Press-fitted on an aluminium hub that does not rotate, this ring is the inner track for a tensioner pulley's eleven 7 mm balls. The balls run on a 47.5 mm pitch circle, whose plane is the datum. The pulley is their outer track, cut 0.015 mm deeper than they need. The hub's seat is 36.04 mm js7 and runs from a collar 5.5 mm behind the datum to the hub's end face 11 mm in front. Two rubber lips, 42.7 mm across when free, must rub near the ring's two ends. The load is 560 N steady and 1,040 N at peaks, always from about the same side, with the pulley at 5,400 rpm. The ring must stay tight on the hub from -40 to 120 C and leave the balls some play when hot. Yearly need: 300,000.

Ball contact on one side of a still ring asks for 100Cr6, turned from tube, hardened and ground all over.

The hub is aluminium and shrinks more than steel: over 60 degrees of cooling, by about 0.02 mm on 36 mm. The bore is therefore ground to 36 mm JS5, which makes the fit 0.022 to 0.058 mm tight, so the loosest pair is only just tight at -40 C. Heat works the other way and swells the ring, so the raceway is cut 0.015 mm deeper than the balls need. With the pulley's, that gives 0.06 mm of play across. At 120 C the tightest pair is about 0.094 mm tight, and roughly half of that, some 0.05 mm, reaches the raceway, so a little play is left.

The ring fills the seat's 16.5 mm. Its outside is a plain 43 mm cylinder, on which both lips run with 0.15 mm of squeeze a side. The raceway has a radius of 3.65 mm, lies off the middle in the balls' plane, and leaves 2.2 mm of steel beneath it.

The model, in CadQuery:

```python
"""Inner ring. z = 0 is the engine's face, 29.5 mm behind the balls' plane; +z points to the hub's end face."""

import cadquery as cq

EDGE = 0.3
PULLEY_Z = (15, 44)
RING_D, RING_Z = 43, (24, 40.5)
RING_BORE = 36
BALL_D = 7
PITCH_D = 47.5
BALL_Z = sum(PULLEY_Z) / 2
RACE_R, RACE_PLAY = 3.65, 0.015  # leaves play when the hot hub swells the inner ring
INNER_RACE = (PITCH_D - BALL_D) / 2 - RACE_PLAY + RACE_R

race = (
    cq.Workplane("XZ")
    .moveTo(INNER_RACE, BALL_Z)
    .circle(RACE_R)
    .revolve(360, (0, 0, 0), (0, 1, 0))
)

ring = (
    cq.Workplane("XY", origin=(0, 0, RING_Z[0]))
    .circle(RING_D / 2)
    .circle(RING_BORE / 2)
    .extrude(RING_Z[1] - RING_Z[0])
    .edges("%CIRCLE")
    .chamfer(EDGE)
    .cut(race)
)

result = ring
```
